- Covers and uncovers a robot's eye, to show sleepiness or surprise.
- The eye is a 37 mm ball with flats 15.5 mm either side of its centre, the datum.
- Hinge axis: sideways through the centre. On one side a 2 mm pin stands out of the flat. On the other is a servo's output, 5 mm across, with its face at 15.9 mm and an M2 thread.
- At rest the eye should look half shut. From there the lid turns 35 degrees up and 60 down.
- When drawn in, the eye sits in a round socket of 43 mm diameter.
- Torque: 0.08 N m at peak. Colour: dark grey.
- Two a year.

Between a 37 mm ball and a 43 mm socket there are 3 mm for the lid and both its gaps. I make the shell 1.5 mm thick, with 0.5 mm to the ball and 1 mm to the socket. Sintered PA12 is tough enough at that thickness and takes paint; cutting so thin a double curve from solid would be slow.

The shell spans 95 degrees. At rest its front edge is 20 degrees above the line of sight, which looks half shut. Turned up, the edge stands at 55 degrees; turned down, it passes 40 degrees below.

Flat cheeks 2 mm thick run in to the hinge, where round ears of 4 mm radius surround 2.2 mm holes. One turns on the pin; through the other an M2 screw clamps the lid to the servo's output. The cheeks' inner faces are 15.9 mm out, level with that output and 0.4 mm clear of the ball.

The part in CadQuery (millimetres):

```python
"""Eyelid."""

import math
import cadquery as cq

EYE_D = 37
LID_D = 41
EYE_FLAT = 15.5


def polar(r, degrees):
    return (r * math.cos(math.radians(degrees)), r * math.sin(math.radians(degrees)))


def ball(r):
    """A sphere about the origin with its poles on the X axis."""
    return cq.Workplane("XY").sphere(r).rotate((0, 0, 0), (0, 1, 0), 90)


flat = EYE_FLAT + 0.4
room = ball(EYE_D / 2 + 0.5).intersect(cq.Workplane("XY").box(2 * flat, LID_D, LID_D))

profile = (
    cq.Sketch()
    .polygon([(0, 0), polar(LID_D, 65), polar(LID_D, 120), polar(LID_D, 160), (0, 0)])
    .circle(4)
    .circle(1.1, mode="s")
    .clean()
)
lid = (
    cq.Workplane("YZ")
    .workplane(offset=-(flat + 2))
    .placeSketch(profile)
    .extrude(2 * (flat + 2))
    .intersect(ball(LID_D / 2))
    .cut(room)
)

result = lid
```
